Last pinion of a servo's gear train: it turns the output wheel. Heights start at the lower bush's flange face.

- Bushes 1.5 mm in bore and 1.2 long, one below height 0, one above 6.05.
- Another gear, bore 1.52 with a 0.15 chamfer at its upper mouth, occupies 0 to 1.35 and must turn freely on this part, which rests on it.
- A wheel's teeth pass 1.11 from the axis, up to height 1.3, and may rise 0.1.
- Output wheel: 34 teeth, module 0.3, 25 degrees, profile shift -0.45, axis 6.3 away, from 1.6 to 4.6.
- A driven wheel 1.1 thick is fixed on from 4.7 to 5.8.
- At stall the output takes 1.1 N m, and the lower bush carries 126 N.
- About 610 rpm, greased. 5,000 a year.

At stall the teeth carry 1.1 / 0.0051 = 216 N. Eight teeth at module 0.3 have a root circle of 1.92, and a bore for a loose 1.5 pin would leave a 0.21 rim. So I cut the pinion on its own shaft, from 16MnCr5, hobbed from end to end and case-hardened.

The pivots are ground to 1.49. The lower one is 2.5 long: 1.35 through the other gear and 1.15 in the bush. It is the most bent section, 126 N x 1.83 mm / 0.325 mm³ = 709 MPa at stall, so its root has a 0.12 radius. A 0.2 radius is too big for the 0.15 chamfer in the other gear's bore: the chamfer's edge meets it 0.003 mm before the hub's face lands, and sooner when the bore's play lies to one side. That play brings the edge from 0.91 to 0.895 from the axis, where a 0.15 radius just touches it; the 0.12 radius ends at 0.865 and leaves 0.03.

A hub 2.1 across and 0.2 long keeps the full teeth above the wheel that passes close by. The teeth are 3.15 long for a 3 mm face. At the top they are turned down to 2.7 over 1.1 mm, behind a tapered nose, for the pressed-on wheel to drive them by their shape.

The part in CadQuery (millimetres):

```python
"""Third pinion, drawn upside down: z = 0 is the end of its nose, at height 5.95, and z runs down toward the lower bush."""

from math import acos, cos, pi, radians, sin, tan
import cadquery as cq


class Teeth:
    """Involute spur teeth; the addendum is in modules, and the backlash comes off each tooth's thickness."""

    def __init__(self, count, shift, addendum, pressure_angle=25, backlash=0.006):
        self.count = count
        self.shift = shift
        self.addendum = addendum
        self.pressure_angle = pressure_angle
        self.backlash = backlash

    @property
    def pitch_d(self):
        return MODULE * self.count

    @property
    def tip_d(self):
        return self.pitch_d + 2 * MODULE * (self.addendum + self.shift)

    @property
    def root_d(self):
        return self.pitch_d - 2 * MODULE * (1.25 - self.shift)


class Cluster:
    """A wheel pressed on the turned-down tooth ends of its pinion."""

    def __init__(self, wheel, pinion, pilot_d, seat_d, seat_l, pinion_face, nose_l, hub_l=0):
        self.wheel = wheel
        self.pinion = pinion
        self.pilot_d = pilot_d
        self.seat_d = seat_d
        self.seat_l = seat_l
        self.pinion_face = pinion_face
        self.nose_l = nose_l
        self.hub_l = hub_l

    @property
    def length(self):
        return self.nose_l + self.seat_l + self.pinion_face + self.hub_l


class Bush:
    def __init__(self, bore, outside, flange_d):
        self.bore = bore
        self.outside = outside
        self.flange_d = flange_d


MODULE = 0.3
FIRST = Cluster(Teeth(23, -0.55, 1.1, backlash=0.03), Teeth(8, 0.75, 0.75, 20), pilot_d=2.3, seat_d=2.9, seat_l=0.5, pinion_face=0.8, nose_l=0.05)
THIRD = Cluster(Teeth(30, -0.5, 1.05), Teeth(8, 0.45, 0.85), pilot_d=2.15, seat_d=2.7, seat_l=1.1, pinion_face=3.15, nose_l=0.15, hub_l=0.2)
SEAT_PRESS, SEAT_LEAD_IN = 0.01, 0.15  # a wheel's light press on the tooth ends, which carry the torque by their form
ROOT_RISE = 0.07  # the tooth roots are rounded over this height
END_PLAY = 0.1
HUB_D = FIRST.pinion.root_d  # the hub stands on the other gear, FIRST, and clears the wheel that passes close by
CENTRE_BUSH = Bush(1.5, 2.5, 3)
PIVOT_PLAY, PIVOT_CHAMFER, PIVOT_ROOT_R = 0.01, 0.12, 0.12  # the root radius clears the 0.15 chamfer of the other gear's bore, even with the play to one side
PIVOT_L = 1.15  # within a bush


def tooth_outline(teeth):
    """All teeth of a gear, one of them on +x."""
    angle = radians(teeth.pressure_angle)
    base_r, root_r, tip_r = teeth.pitch_d / 2 * cos(angle), teeth.root_d / 2, teeth.tip_d / 2
    thickness = MODULE * (pi / 2 + 2 * teeth.shift * tan(angle)) - teeth.backlash

    def flank(r, middle, side):
        roll = acos(min(base_r / r, 1))
        turn = middle + side * (thickness / teeth.pitch_d + tan(angle) - angle - tan(roll) + roll)
        return (r * cos(turn), r * sin(turn))

    fillet_r, step = root_r + ROOT_RISE, 2 * pi / teeth.count
    foot_r = max(base_r, fillet_r)
    middle_r = (foot_r + tip_r) / 2
    outline = cq.Workplane("XY").moveTo(*flank(fillet_r, 0, -1))
    for middle in (k * step for k in range(teeth.count)):
        if foot_r > fillet_r:
            outline = outline.lineTo(*flank(foot_r, middle, -1))
        outline = (
            outline.threePointArc(flank(middle_r, middle, -1), flank(tip_r, middle, -1))
            .threePointArc((tip_r * cos(middle), tip_r * sin(middle)), flank(tip_r, middle, 1))
            .threePointArc(flank(middle_r, middle, 1), flank(foot_r, middle, 1))
        )
        if foot_r > fillet_r:
            outline = outline.lineTo(*flank(fillet_r, middle, 1))
        root = (root_r * cos(middle + step / 2), root_r * sin(middle + step / 2))
        outline = outline.threePointArc(root, flank(fillet_r, middle + step, -1))
    return outline.close()


def pinion_profile(gear):
    """Radius and height of a pinion's blank: a tapered nose that leads into the wheel, the seat, the full teeth, and its hub if it has one."""
    nose_r, seat_r, tip_r = gear.pilot_d / 2 - 2 * SEAT_PRESS, (gear.seat_d + SEAT_PRESS) / 2, gear.pinion.tip_d / 2
    shoulder, tooth_end = gear.nose_l + gear.seat_l, gear.length - gear.hub_l
    hub = [(HUB_D / 2, tooth_end), (HUB_D / 2, gear.length)] if gear.hub_l else []
    return [(nose_r, 0), (seat_r, gear.nose_l + SEAT_LEAD_IN), (seat_r, shoulder), (tip_r, shoulder), (tip_r, tooth_end), *hub]


class Shaft:
    """The pivots of a pinion: their diameter, their lengths beyond its nose and beyond its teeth, and the radius at the latter's root."""

    def __init__(self, pivot_d, nose_pivot_l, tooth_pivot_l, root_r):
        self.pivot_d = pivot_d
        self.nose_pivot_l = nose_pivot_l
        self.tooth_pivot_l = tooth_pivot_l
        self.root_r = root_r


THIRD_SHAFT = Shaft(CENTRE_BUSH.bore - PIVOT_PLAY, END_PLAY + PIVOT_L, FIRST.length + PIVOT_L, PIVOT_ROOT_R)


def tooth_gaps(gear):
    teeth = gear.pinion
    longer = Teeth(teeth.count, teeth.shift, teeth.addendum + 0.03, teeth.pressure_angle, teeth.backlash)
    return (
        cq.Workplane("XY")
        .circle(teeth.tip_d)
        .extrude(gear.length)
        .cut(tooth_outline(longer).extrude(gear.length))
    )


gear = THIRD
shaft = THIRD_SHAFT

r, low, high = shaft.pivot_d / 2, -shaft.nose_pivot_l, gear.length + shaft.tooth_pivot_l
pivot_root = cq.selectors.BoxSelector(
    (-r - 0.1, -r - 0.1, gear.length - 0.1), (r + 0.1, r + 0.1, gear.length + 0.1), boundingbox=True
)
pinion = (
    cq.Workplane("XZ")
    .polyline([(0, low), (r, low), (r, 0), *pinion_profile(gear), (r, gear.length), (r, high), (0, high)])
    .close()
    .revolve(360, (0, 0), (0, 1))
    .faces("<Z or >Z")
    .edges()
    .chamfer(PIVOT_CHAMFER)
    .edges(pivot_root)
    .fillet(shaft.root_r)
    .cut(tooth_gaps(gear))
)

result = pinion
```
